Water from rinsing must not spread from the openings for legs and cables in a drone's thin floor pan into the 4 mm gap under the plate above it, and one seal on each side, 2,000 a year in all, has to prevent that. Measured from the craft's centre, x outward and y to the rear, the openings of either side lie within x = 75 to 137 and y = -61 to 111 mm, while the plate has a large cut-out inboard of x = 45. Where a seal might run, screw heads of 7.6 mm diameter hang from the plate at (93, -65), (65, 93), (132, 104), (65, -93) and (104, 132), and 5.7 mm ones at (63, ±22); the pan is too soft to take a hard squeeze.

One frame round all openings of a side needs fewer joints than a ring round each. Soft foam with closed cells seals at low pressure, where open cells would soak: 6 mm free, squeezed by a third to 4 mm. That still takes some 20 kPa, or 70 N on a frame's 3,560 mm², and the pan, 2 mm of ASA held only at its rim, some 350 mm across, bulges by over 1 mm under a third of it. The frame's inboard side then loses much of its squeeze. So the sheet has adhesive on both faces, for pan and plate, and the joint stays shut without the squeeze. The frame is stuck into the pan first; once the plate is on, a hand presses the pan up against it all along the frame. Parting pan and plate for a repair tears the foam, and takes new frames.

The frame's path is set by the screw heads. Its opening, 81 x 186 mm, spans x = 58 to 139 and y = -72 to 114. That takes in the first three heads with about 3 mm to spare and the small ones with 2 mm, and leaves the other two outside. The band is 6.5 mm wide, and its inner edge, at x = 51.5, still lies on solid plate.

Die cutting from sheet gives the outline in a stroke. Inside corners have a radius of 4 mm and outside ones 10.5 mm, so the band keeps its width. The frame is symmetrical, so one die serves left and right.

The model, in FreeCAD:

```python
"""Floor gasket, at its free height; the foam sheet has adhesive on both faces. The origin is the middle of its underside, which lies at x = 98.5 and y = 21 mm from the craft's centre."""

import FreeCAD as App
import Part
from FreeCAD import Vector

FLOOR_GASKET, GASKET_BAND, GASKET_CORNER, GASKET_FREE = ((58, 139), (-72, 114)), 6.5, 4, 6  # the opening's limits from the craft's centre, the band's width, the inside corners' radius and the free height


def rounded_block(width, depth, radius, height):
    block = Part.makeBox(width, depth, height, Vector(-width / 2, -depth / 2, 0))
    upright = [e for e in block.Edges if e.BoundBox.ZLength > height / 2]
    return block.makeFillet(radius, upright)


(left, right), (front, back) = FLOOR_GASKET
outside = rounded_block(right - left + 2 * GASKET_BAND, back - front + 2 * GASKET_BAND, GASKET_CORNER + GASKET_BAND, GASKET_FREE)
opening = rounded_block(right - left, back - front, GASKET_CORNER, GASKET_FREE)
gasket = outside.cut(opening)

result = gasket
Part.show(result)
```
